This lever turns the shaft of a gripper fork. The shaft is 36 mm in diameter, with a 10 × 8 × 40 mm key.

A pneumatic cylinder with an 80 mm stroke works the lever through a clevis and a 16 mm pin. The cylinder lies level, 86.1 mm above the shaft's axis, at both ends of the stroke. The fork must swing 50° outwards to open, and the lever evenly to both sides of upright. With the fork shut, the key points level and outwards, and the pin is on that same side of upright.

The clevis slot is 16 mm wide. As the lever swings, the clevis's corners come up to 51 mm from the pin's axis. The cylinder pushes with 1,870 N and the motion reverses with every bag. The lever mustn't creep along the shaft. Two per gripper, 800 a year.

Swinging 25° either way with the pin at 86.1 mm sets the length: 86.1 / cos 25° = 95 mm. Its pin then travels 2 × 95 × sin 25° = 80 mm, the cylinder's stroke.

The outline is plasma-cut from 40 mm S355 plate, with radii of 30 mm at the hub and 16 at the pin. The hub keeps all 40 mm, because the key needs it: 1,870 N × 95 mm = 178 N m puts 9.9 kN on the key, or about 82 MPa on the keyway's side.

The pin's end is milled from both sides to 15 mm, for 0.5 mm of play each side in the clevis. The thinning reaches 60 mm from the pin, so the clevis's corners clear the hub. At its edge the lever is about 50 mm wide and sees 18 MPa. An M6 set screw opposite the key stops it from creeping.

The part in CadQuery (millimetres):

```python
"""Fork lever, placed as with the fork shut: x points outwards, y up, and z along the shaft from one face of the hub."""

import math
import cadquery as cq

LEAD_IN = 0.8


def polar(r, angle):
    return (r * math.cos(math.radians(angle)), r * math.sin(math.radians(angle)))


FORK_OPEN = 50
LEVER_L = 95
LEVER_T = 15
LEVER_PIN = 16
LEVER_HUB_R, LEVER_HUB_W = 30, 40
LEVER_TIP_R = 16
LEVER_ANGLE = 90 - FORK_OPEN / 2
LEVER_TIP = polar(LEVER_L, LEVER_ANGLE)
SHAFT_D = 36
KEY_W = 10  # DIN 6885 B
CHEEK_D = 120
SET_SCREW, SET_SCREW_DEPTH = 6, 16


def keyway_top(d, width):
    """How far a hub's keyway reaches from the axis, to DIN 6885."""
    return d / 2 + (2.8 if width == 6 else 3.3)


def tip_point(angle):
    x, y = polar(LEVER_TIP_R, angle)
    return (LEVER_TIP[0] + x, LEVER_TIP[1] + y)


# the straight flanks touch the hub and the tip at these angles
spread = math.degrees(math.acos((LEVER_HUB_R - LEVER_TIP_R) / LEVER_L))
right, left = LEVER_ANGLE - spread, LEVER_ANGLE + spread

lever = (
    cq.Workplane("XY")
    .moveTo(*polar(LEVER_HUB_R, right))
    .lineTo(*tip_point(right))
    .threePointArc(tip_point(LEVER_ANGLE), tip_point(left))
    .lineTo(*polar(LEVER_HUB_R, left))
    .threePointArc(polar(LEVER_HUB_R, LEVER_ANGLE + 180), polar(LEVER_HUB_R, right))
    .close()
    .extrude(LEVER_HUB_W)
)

# first and second cheek
cheek_depth = (LEVER_HUB_W - LEVER_T) / 2
cheek = cq.Workplane("XY").center(*LEVER_TIP).circle(CHEEK_D / 2).extrude(cheek_depth)
lever = lever.cut(cheek).cut(cheek.translate((0, 0, cheek_depth + LEVER_T)))

# shaft bore and pin bore, each with a lead-in
lever = (
    lever.copyWorkplane(cq.Workplane("XY", origin=(0, 0, LEVER_HUB_W)))
    .pushPoints([(0, 0)])
    .cskHole(SHAFT_D, SHAFT_D + 2 * LEAD_IN, 90)
    .copyWorkplane(cq.Workplane("XY", origin=(0, 0, (LEVER_HUB_W + LEVER_T) / 2)))
    .pushPoints([LEVER_TIP])
    .cskHole(LEVER_PIN, LEVER_PIN + 2 * LEAD_IN, 90)
)

# set screw
set_screw = (
    cq.Workplane("YZ", origin=(-LEVER_HUB_R, 0, LEVER_HUB_W / 2))
    .circle(SET_SCREW / 2)
    .extrude(SET_SCREW_DEPTH)
)

keyway = cq.Workplane("XY").box(
    keyway_top(SHAFT_D, KEY_W), KEY_W, LEVER_HUB_W, centered=(False, True, False)
)

result = lever.cut(set_screw).cut(keyway)
```
